A 2.2 kW motor drives a press's flywheel by wedge belts. The wheel on the motor's shaft is to be designed, with sizes from the shaft's shoulder.

- Shaft: 28 mm across, 60 mm long, shoulder 34 mm across. Its key is 8 mm wide, runs from 5 to 55 mm, and its top lies 17 mm from the axis.
- An M10 bolt in the shaft's end, with a 40 mm washer, clamps the wheel against the shoulder.
- Belts: three SPZ, their middles at 18, 30 and 42 mm.
- Speeds: motor 1430 rpm; flywheel, pitch diameter 670 mm, 155 to 165 rpm.
- Torque: 14.7 N m lasting, about 34 N m at the peak.
- It runs under a closed hood, with some dust from clutch linings.
- We build 60 presses a year.

A pitch diameter of 75 mm gives 1430 x 75/670 = 160 rpm, the middle of the range. With 70 mm the flywheel would turn at 149 rpm, with 80 mm at 171.

The three grooves have a 34 degree angle. A belt bent round so small a wheel widens at its inner side, and the 38 degrees of a large pulley would not fit its flanks.

I turn the pulley from cast iron, which cuts easily and wears slowly under belts, then broach the keyway. Between keyway and groove floor 10.7 mm of iron remain. The key presses with 34 N m / 15.5 mm / (50 x 3 mm²) = 15 N/mm² at the peak, which iron carries easily.

The rim is 79 mm across and runs from 9 to 51 mm. The hub, 54 mm across, is 61 mm long. It stands 1 mm beyond the shaft's end, so the washer clamps the pulley and does not stop on the shaft.

The model, in FreeCAD:

```python
"""Pulley. Its front, against the motor shaft's shoulder, is z = 0."""

import math
import FreeCAD as App
import Part
from FreeCAD import Vector

PULLEY_PD = 75
BELT_XS = (683, 695, 707)
MOTOR_X = 665


def lathe(corners):
    """Revolves corners (r, z) about Z."""
    points = [Vector(r, 0, z) for r, z in corners]
    face = Part.Face(Part.makePolygon(points + points[:1]))
    return face.revolve(Vector(0, 0, 0), Vector(0, 0, 1), 360)


def belt_grooves(pitch_d, angle, origin):
    """Corners (r, z) of each. ISO 4183 SPZ: 8.5 wide at 2 under the rim, 11 deep."""
    slope, r = math.tan(math.radians(angle / 2)), pitch_d / 2
    return [[(r + up, x - origin + s * (4.25 + up * slope)) for up, s in ((3, -1), (-9, -1), (-9, 1), (3, 1))] for x in BELT_XS]


PULLEY_GROOVES = belt_grooves(PULLEY_PD, 34, MOTOR_X)
PULLEY_BORE, PULLEY_HUB, PULLEY_L, PULLEY_RIM, PULLEY_KEY = 28, 54, 61, (9, 51), (8, 17.3)  # keyed hub 28

(z0, z1), bore, hub, r = PULLEY_RIM, PULLEY_BORE / 2, PULLEY_HUB / 2, PULLEY_PD / 2 + 2
pulley = lathe([(bore, 1), (bore + 1, 0), (hub, 0), (hub, z0), (r, z0), (r, z1), (hub, z1), (hub, PULLEY_L), (bore, PULLEY_L)])
for groove in PULLEY_GROOVES:
    pulley = pulley.cut(lathe(groove))
pulley = pulley.cut(Part.makeBox(PULLEY_KEY[1], PULLEY_KEY[0], PULLEY_L, Vector(0, -PULLEY_KEY[0] / 2, 0)))

result = pulley.removeSplitter()
Part.show(result)
```
